This is the top of a slide-out water tank at the rear of a mopping robot; it closes the tank for good and watertight, and the owner fills and pulls out the tank by it. From the robot's centre (x left, y rearward), the tank's 2 mm ABS walls follow x ±78, an arc of 170.8 mm radius behind, and a front edge at y = 139, which steps forward to y = 92 for x above −14. In the rear wall is a finger recess 50 mm wide and 16 deep. The bay's roof is 3.0 mm above the tank's rim. From it a sprung nose, 12 mm wide with 45 degree flanks, reaches to 1.3 mm above the rim at (8, 103) and should hold the tank until pulled with about 13 N. A soft plug has a 16.5 mm neck, a flange 22 × 1.8 mm and a 10 mm wide tab reaching 24 mm from its middle. A pump draws water out. 200,000 a year.

A permanent watertight joint to an ABS tank calls for the same plastic and a weld. The lid is moulded in clear ABS, so the water level shows, and a 1.5 mm deep tongue inside the tank's walls centres it for welding. Flat on flat, an ultrasonic weld wouldn't seal lid and rim reliably, so the plate's underside has a pointed ridge, 0.5 mm high and 1 mm wide, that runs unbroken over the middle of the tank's 2 mm walls, round the finger recess too, and melts into the joint.

The plate is 2.4 mm thick and leaves 0.6 mm under the roof. Nothing may stand above it, so the plug's flange sits in a recess level with the rim. Beside it an 8 mm deep scoop lets a finger under the tab.

A V groove, 1.2 mm deep, takes the sprung nose; its 45 degree flanks let the nose ride out when the tank is pulled. At the finger recess the lid turns down into a lip 10 mm deep and 2.4 thick. Pulled with 13 N at its edge, it sees 130 N mm over 49 mm of width, under 3 MPa.

A 1 mm vent lets air in as the pump draws.

CAD program (CadQuery, mm):

```python
"""Tank lid. x and y run from the robot's centre; z runs up from the floor, and the tank's rim lies at z = 61.6."""

import math

import cadquery as cq

WALL = 2.4
DRAFT = 0.6  # degrees
BODY_R = 171
TANK_X, TANK_TONGUE_X, TANK_Y, TANK_STEP_Y, TANK_Z, TANK_WALL = 78, -14, 92, 139, (24, 61.6), 2
TANK_ROOF_Z = 64.6
TANK_CATCH_AT = (8, 103)
TANK_CATCH_W = 12
TANK_CATCH_DEPTH = 1.1
TANK_GRIP_W, TANK_GRIP_DEPTH, TANK_GRIP_LIP = 50, 16, 10  # three fingers hook behind the lip
FILLER_AT, FILLER_D = (35, 125), 16
PLUG_TAB_W = 10
SCOOP_R = (13, 36)
SCOOP_W = 16
SCOOP_DEPTH = 8
RIDGE_W, RIDGE_H, RIDGE_FLANK = 1, 0.5, 42  # for the ultrasonic weld; flanks of so many degrees leave a tip 0.1 wide

z, top, tongue, r = TANK_Z[1], TANK_Z[1] + WALL, TANK_WALL + 0.1, BODY_R - 0.2
x, y = FILLER_AT


def disc(d, z0, height, draft=0, at=(0, 0)):
    return cq.Workplane("XY", origin=(at[0], at[1], z0)).circle(d / 2).extrude(height, taper=draft)


def rounded_block(xs, ys, radius, z0, height, draft=0):
    """A block with rounded upright corners; it narrows from z0 by the draft."""
    section = cq.Sketch().rect(xs[1] - xs[0], ys[1] - ys[0]).vertices().fillet(radius)
    middle = ((xs[0] + xs[1]) / 2, (ys[0] + ys[1]) / 2, z0)
    return cq.Workplane("XY", origin=middle).placeSketch(section).extrude(height, taper=draft)


def tank_outline(by, z0, height, draft=0):
    """The tank from above: a crescent at the rear, and a part that runs forward where x is above -14."""
    side, corner, step = TANK_X + by, max(3 + by, 1), max(5 - by, 1)
    front, left, rear = TANK_Y - by, TANK_TONGUE_X - by, TANK_STEP_Y - by
    return (
        cq.Workplane("XY", origin=(0, 0, z0))
        .moveTo(side, 200)
        .lineTo(side, front + corner)
        .tangentArcPoint((-corner, -corner))
        .lineTo(left + corner, front)
        .tangentArcPoint((-corner, corner))
        .lineTo(left, rear - step)
        .tangentArcPoint((-step, step))
        .lineTo(-side, rear)
        .lineTo(-side, 200)
        .close()
        .extrude(height, taper=draft)
        .intersect(disc(2 * (r + by), z0, height, draft))
    )


def tank_grip(by, z0, height, draft=0):
    half = TANK_GRIP_W / 2 + by
    return rounded_block((-half, half), (BODY_R - TANK_GRIP_DEPTH - by, 200), 4 + by, z0, height, draft)


def scoop(by, z0, height, draft):
    xs = (x - SCOOP_R[1] - by, x - SCOOP_R[0] + by)
    ys = (y - SCOOP_W / 2 - by, y + SCOOP_W / 2 + by)
    return rounded_block(xs, ys, 5 + by, z0, height, draft)


lid = tank_outline(0, z, WALL, DRAFT)

# a tongue locates it for welding
lid = lid.union(
    tank_outline(-tongue, z, -1.5)
    .cut(tank_outline(-tongue - 1.2, z, -1.5))
    .cut(tank_grip(tongue + 1, z, -1.5))
)

# a pointed ridge over the middle of the tank's walls melts into the weld
outer, inner, tip = (TANK_WALL - RIDGE_W) / 2, (TANK_WALL + RIDGE_W) / 2, z - RIDGE_H
flank = RIDGE_H * math.tan(math.radians(RIDGE_FLANK))
ridge_core = tank_outline(flank - inner, tip, RIDGE_H, RIDGE_FLANK).cut(
    tank_grip(inner, z, -RIDGE_H, RIDGE_FLANK)
)
ridge = (
    tank_outline(-outer, z, -RIDGE_H, RIDGE_FLANK)
    .cut(tank_grip(outer + flank, tip, RIDGE_H, RIDGE_FLANK))
    .cut(ridge_core)
)
lid = lid.union(ridge)

# the lip of the grip
lip = (
    disc(2 * r, z, -TANK_GRIP_LIP, 1)
    .cut(disc(2 * (r - WALL), z, -TANK_GRIP_LIP, -1))
    .intersect(tank_grip(-0.3, z, -TANK_GRIP_LIP, 1))
)
lid = lid.union(lip)

# the filler's collar and the scoop's shell
collar = (
    cq.Workplane("XZ", origin=(x, y, 0))
    .polyline([(0, z), (FILLER_D / 2 + 5.5, z), (FILLER_D / 2 + 5, z - 2.5), (0, z - 2.5)])
    .close()
    .revolve(360, (0, 0, 0), (0, 1, 0))
)
lid = lid.union(collar).union(scoop(2, z, top - SCOOP_DEPTH - 2.2 - z, 10))

# the seat of the plug and its tab
tab_length = SCOOP_R[0] + 3
tab_seat = (
    cq.Workplane("XY", origin=(x - tab_length / 2, y, top))
    .rect(tab_length, PLUG_TAB_W + 1)
    .extrude(-WALL, taper=DRAFT)
)
lid = lid.cut(disc(FILLER_D + 7, top, -WALL, DRAFT, FILLER_AT)).cut(tab_seat)

lid = lid.cut(scoop(0, top, -SCOOP_DEPTH, 10))  # a finger gets under the plug's tab here
lid = lid.cut(disc(FILLER_D, z - 3, WALL + 3, at=FILLER_AT))

# the groove of the catch, with flanks of 45 degrees
catch_y, catch_tip = TANK_CATCH_AT[1], top - TANK_CATCH_DEPTH - 0.1
catch_flank = TANK_ROOF_Z - catch_tip
groove = (
    cq.Workplane("YZ", origin=(TANK_CATCH_AT[0] - (TANK_CATCH_W + 3) / 2, 0, 0))
    .polyline([
        (catch_y - 0.3, catch_tip),
        (catch_y + 0.3, catch_tip),
        (catch_y + 0.3 + catch_flank, TANK_ROOF_Z),
        (catch_y - 0.3 - catch_flank, TANK_ROOF_Z),
    ])
    .close()
    .extrude(TANK_CATCH_W + 3)
)
lid = lid.cut(groove)

lid = lid.cut(disc(1, z - 3, WALL + 3, at=(x + 22, y)))  # vent

result = lid
```
